Design the body of a coolant hose's hand valve. Heights (z) and lengths (x) run from where plug axis and pipe axis cross; the inlet is at +x.

- Inlet: G1/2 port, threaded 14.5 mm deep, sealed with PTFE tape and tightened by spanner to 5 N m at most.
- Outlet: a springy hose socket, 21.25 mm inside with a 20.9 mm mouth, must grip, seal and tilt 22°. Its rim, 23 mm across, lies 4.2 mm behind its centre.
- Plug, from above: crown 13.2 mm at z 0, with a 7.8 mm cross hole. O-rings of 1.5 mm cord sit on 11.36 mm at z 7.8 and 9.65 mm at z −7.3. The 9 mm stem has springy 10 mm barbs that catch at z −12.7.
- Plug's cap: 18.15 mm, z 10 to 14, with a 130° gap outside 14.2 mm, anticlockwise from +x when open. It must turn 90° clockwise and stop, at 2 N m.
- No separate port seals.
- Oily coolant, 50 °C, 6 bar.
- 100,000 a year.

The ports must seal without rubber, so the body itself has to be springy. Acetal is, and it stands oil. Injection moulding forms thread, seat and ball in one piece.

The seat is oval, 12.7 mm between the ports and 13.5 mm across. The 13.2 mm crown therefore touches only round the ports. There the pipe's bores stop 0.9 mm short of the seat and leave lips that bend.

Above and below, the seat is round and squeezes both O-rings by 23%. It narrows by 0.7 mm a side under the ports for the smaller ring. A 9.2 mm hole in the floor, whose underside is at z −12.5, lets the barbs through and holds them by 0.4 mm a side.

The outlet ball is 21.5 mm, 0.25 mm over its socket, so that it grips. Its centre is 18 mm out, where the tilted rim still clears the barrel by about 0.7 mm.

A 40° lug in the 130° gap leaves 90° of turn. The 22 mm hexagon's face is the thread's shoulder.

CAD program (FreeCAD, mm):

```python
"""Valve body. Barrel along z, thread toward +x, outlet ball toward -x."""

import FreeCAD as App
import Part
from FreeCAD import Vector
from math import asin, cos, radians, sin, sqrt, tan

DRAFT = 1
EDGE_R = 0.5
WALL = 1.6  # of the hollow outlet ball
BALL_D = 21.5
BALL_NOSE, NOSE_R = 4.5, 0.3  # from the centre to the open end, and its edge
WAIST_R = 1
THREAD_D = 20.955
THREAD_L = 14
THREAD_CHAMFER = 1.2
HEX_AF, HEX_D, HEX_AT, HEX_L, HEX_CHAMFER = 22, 25, 12, 6.5, 1
BALL_AT, PIPE_D, ROOT_R = 18, 16.5, 1
BARREL_D, BARREL_H = 18.5, 20
BOSS_D, BOSS_H = 12.5, 2.5  # the barrel's floor, on which the plug's fingers catch
PIPE_BORE, PORT_D = 13, 7.8
LIP_T, LIP_R = 0.9, 0.4  # the bores end so far from the seat, and leave a springy lip round each port
SEAT_D, SEAT_TAPER = 13.5, 1 / 50
OVAL, OVAL_FROM, OVAL_TO = 0.4, -5.2, 5.6  # between these heights each lip stands so far into the seat
LEAD_W, LEAD_H = 0.4, 1  # lead-in for each O-ring
STEP = 0.7  # the seat narrows under the ports, so that the lower O-ring passes them freely
LUG_ANGLE, LUG_ID, LUG_OD = 40, 14.6, 21.5  # stop on the barrel, in the gap of the plug's cap
PLAY = 0.2
CAP_H = 4
STEM_D = 9
STEM_AT = -9.1
SLOPE = tan(radians(DRAFT))
THREAD_AT = HEX_AT + HEX_L
INLET_AT = THREAD_AT + THREAD_L
BARREL_TOP = BARREL_H / 2
CAP_D = BARREL_D - BARREL_H * SLOPE
BOSS_AT = BARREL_TOP + BOSS_H

ORIGIN, X, Z = Vector(0, 0, 0), Vector(1, 0, 0), Vector(0, 0, 1)


def arc(start, end, centre):
    """The shorter arc from start to end."""
    middle = (start - centre) + (end - centre)
    middle.normalize()
    return Part.Arc(start, centre + middle * (start - centre).Length, end).toShape()


def corner(before, point, after, r):
    """Arc that rounds the corner at a point between two straight lines."""
    a, b = before - point, after - point
    a.normalize()
    b.normalize()
    half = a.getAngle(b) / 2
    inward = a + b
    inward.normalize()
    reach = r / tan(half)
    return arc(point + a * reach, point + b * reach, point + inward * (r / sin(half)))


def profile(*parts):
    """Face within a closed outline of points and arcs, with straight lines between them."""
    ends = [(p, p) if isinstance(p, Vector) else (p.Vertexes[0].Point, p.Vertexes[-1].Point) for p in parts]
    edges = []
    for k, part in enumerate(parts):
        start, end = ends[k - 1][1], ends[k][0]
        if (end - start).Length > 1e-6:
            edges.append(Part.makeLine(start, end))
        if not isinstance(part, Vector):
            edges.append(part)
    return Part.Face(Part.Wire(edges))


def oval(long_r, short_r, z):
    """Ellipse at height z, its long axis along y."""
    edge = Part.Ellipse(Vector(0, 0, z), long_r, short_r).toShape()
    return Part.Wire([edge.rotated(ORIGIN, Z, 90)])


def seat_r(z):
    """Radius of the valve's tapered seat at height z."""
    return (SEAT_D + z * SEAT_TAPER) / 2 - (STEP if z < OVAL_FROM else 0)


def seat():
    """The room for the plug in the barrel: round for the stem and the O-rings, oval at the ports."""
    low, high, mouth = OVAL_FROM - LEAD_H, OVAL_TO + LEAD_H, BARREL_TOP - LEAD_H
    hole, floor = (STEM_D + PLAY) / 2, STEM_AT - 2 * PLAY
    ports = Part.makeLoft([oval(seat_r(z), seat_r(z) - lip, z)
                           for z, lip in ((low, 0), (OVAL_FROM, OVAL), (OVAL_TO, OVAL), (high, 0))], True, True)
    below = profile(Vector(0, 0, -BOSS_AT), Vector(0, hole, -BOSS_AT), Vector(0, hole, LEAD_H - BOSS_AT),
                    Vector(0, seat_r(floor), floor), Vector(0, seat_r(low), low), Vector(0, 0, low))
    above = profile(Vector(0, 0, high), Vector(0, seat_r(high), high), Vector(0, seat_r(mouth), mouth),
                    Vector(0, seat_r(mouth) + LEAD_W, BARREL_TOP), Vector(0, 0, BARREL_TOP))
    return ports.fuse([below.revolve(ORIGIN, Z, 360), above.revolve(ORIGIN, Z, 360)])


def ball(centre):
    """Half outline of a ball, from its waist up to its nose."""
    r = BALL_D / 2
    waist = Vector(sqrt((r + WAIST_R)**2 - (PIPE_D / 2 + WAIST_R)**2), PIPE_D / 2 + WAIST_R, 0)
    nose = Vector(NOSE_R - BALL_NOSE, sqrt((r - NOSE_R)**2 - (BALL_NOSE - NOSE_R)**2), 0)
    start = centre + waist * (r / (r + WAIST_R))
    end = centre + nose * (r / (r - NOSE_R))
    waist, nose = centre + waist, centre + nose
    return (arc(waist - Vector(0, WAIST_R, 0), start, waist),
            arc(start, end, centre),
            arc(end, nose - Vector(NOSE_R, 0, 0), nose))


def ball_room(centre):
    """Half outline of the inside of a ball; it flares, so that the passage stays open at full tilt."""
    r = BALL_D / 2 - WALL
    return (centre + Vector(-BALL_NOSE, r + BALL_NOSE * SLOPE, 0),
            arc(centre + Vector(0, r, 0), centre + Vector(r, 0, 0), centre))


def sector(inner_d, outer_d, angle, z, grow=0):
    """A piece of a ring at height z, from +x through so many degrees, grown on all sides."""
    def ends(r):
        lean = asin(grow / r)
        return [Vector(r * cos(a), r * sin(a), z) for a in (-lean, radians(angle) + lean)]

    inner, outer = ends(inner_d / 2 - grow), ends(outer_d / 2 + grow)
    centre = Vector(0, 0, z)
    return profile(arc(outer[0], outer[1], centre), arc(inner[1], inner[0], centre))


def cross_hole():
    """The way through the plug and both lips, drafted from the middle."""
    r1, r2 = PORT_D / 2, (PORT_D + BARREL_D * SLOPE) / 2
    return Part.makeCone(r1, r2, BARREL_D / 2, ORIGIN, X).fuse(Part.makeCone(r1, r2, BARREL_D / 2, ORIGIN, -X))


def pipe_bores():
    """The valve's inlet and outlet, each up to the back of its lip."""
    bores = profile(Vector(-BALL_AT, 0, 0), Vector(INLET_AT, 0, 0),
                    *(Vector(x, PIPE_BORE / 2 + abs(x) * SLOPE, 0) for x in (INLET_AT, 0, -BALL_AT)))
    bores = bores.revolve(ORIGIN, X, 360)
    lips = Part.Face(oval(SEAT_D / 2 + LIP_T, SEAT_D / 2 - OVAL + LIP_T, -BARREL_TOP))
    bores = bores.cut(lips.extrude(Vector(0, 0, BARREL_H)))
    return bores.makeFillet(LIP_R, [e for e in bores.Edges if isinstance(e.Curve, Part.BSplineCurve)])


# Thread, hexagon, pipe and outlet ball
root = Vector(THREAD_AT, THREAD_D / 2, 0)
neck = Vector(HEX_AT - (THREAD_D - PIPE_D) / 2, PIPE_D / 2, 0)
thread_end = Vector(INLET_AT - THREAD_CHAMFER, THREAD_D / 2, 0)
hex_top = Vector(THREAD_AT, HEX_D / 2, 0)
hex_foot = Vector(HEX_AT, THREAD_D / 2, 0)
ball_centre = Vector(-BALL_AT, 0, 0)
pipe = profile(Vector(INLET_AT, 0, 0), Vector(INLET_AT, THREAD_D / 2 - THREAD_CHAMFER, 0), thread_end,
               corner(thread_end, root, hex_top, EDGE_R), hex_top,
               Vector(HEX_AT + HEX_CHAMFER, HEX_D / 2, 0), hex_foot,
               corner(hex_foot, neck, Vector(-BALL_AT, PIPE_D / 2, 0), ROOT_R),
               *ball(ball_centre), *ball_room(ball_centre))
body = pipe.revolve(ORIGIN, X, 360)
hex_r = HEX_AF / sqrt(3)
hexagon = profile(*(Vector(-INLET_AT, hex_r * cos(radians(a)), hex_r * sin(radians(a))) for a in range(0, 360, 60)))
body = body.common(hexagon.extrude(Vector(2 * INLET_AT, 0, 0)))

# Barrel, drafted both ways, and its stop lug on a rib
boss, middle = Vector(BOSS_D / 2, 0, -BOSS_AT), Vector(BARREL_D / 2, 0, 0)
barrel = profile(Vector(0, 0, -BOSS_AT), boss,
                 corner(boss, Vector(CAP_D / 2, 0, -BARREL_TOP), middle, ROOT_R), middle,
                 Vector(CAP_D / 2, 0, BARREL_TOP), Vector(0, 0, BARREL_TOP))
barrel = barrel.revolve(ORIGIN, Z, 360)
lug = sector(LUG_ID, LUG_OD, LUG_ANGLE, BARREL_TOP)
rib_foot = sector(LUG_ID, LUG_OD, LUG_ANGLE, 0, BARREL_TOP * SLOPE)
rib = Part.makeLoft([lug.OuterWire, rib_foot.OuterWire], True, True)
body = body.fuse([barrel, lug.extrude(Vector(0, 0, CAP_H - PLAY)), rib]).removeSplitter()

# Passage and seat
for room in (pipe_bores(), cross_hole(), seat()):
    body = body.cut(room)

result = body.removeSplitter()
Part.show(result)
```
